- A 24 mm torch cable runs through the hollow gear that rolls a robot's forearm. This piece keeps it off the gear's input shaft, which turns at up to 2,450 rpm.
- Datum: the front end, at a step inside the forearm's spindle; distances run to the rear.
- Spindle bore: 32.1 mm, from 0 to 39 mm. The piece turns with the spindle.
- Shaft bore: 36 mm from 56 to 100 mm; pulley bore: 34 mm from 100 to 112 mm.
- A lip seal for 32 mm runs on it from 123 to 127 mm, at up to 49 rpm.
- Each mouth takes a push-in cable bush of 26 mm bore with a shank 2 mm thick.
- Dust and fume reach the rear end.
- 300 a year.

Seal and spindle both ask for 32 mm outside, and the bushes need a bore of 30, so the wall is 1 mm. The cable then has 3 mm of room all round, and 1 mm in the bushes. The tube in turn clears the pulley by 1 mm and the shaft by 2.

Drawn tube of 32 x 1 is a stock size, but it may come some 0.16 mm over, and the spindle's bore leaves only 0.1. Draw marks along it would also let dust under the lip. So the outside is belt-ground and polished to 32 h11 (31.84 to 32 mm), Ra 0.2 to 0.8 µm, and the piece is then sawn to length and deburred. I take stainless 304 because a seal lip runs on the bare surface and rust would ruin it; paint would not last there.

At 134 mm long it stands 7 mm out beyond the seal, which leaves the lip well clear of the sawn end. It is fixed in the spindle with a gap-filling retaining compound, as the play may reach 0.26 mm on the diameter, over 39 mm, so it needs no collar or thread. Left to itself it could set askew by 0.13 + 86 x 0.26/39 = 0.7 mm at the seal, where a lip follows some 0.3. So three strips 1 mm thick, pushed in between tube and pulley from the rear, hold it true to about 0.1 mm until the compound has set, and are then drawn out.

CAD program (FreeCAD, mm):

```python
"""J4 cable tube."""

import FreeCAD as App
import Part
from FreeCAD import Vector

J4_TUBE_D = 32
J4_TUBE_WALL = 1
J4_TUBE_LONG = 134

bore = J4_TUBE_D - 2 * J4_TUBE_WALL
outside = J4_TUBE_D
width = J4_TUBE_LONG

result = Part.makeCylinder(outside / 2, width).cut(Part.makeCylinder(bore / 2, width))
Part.show(result)
```
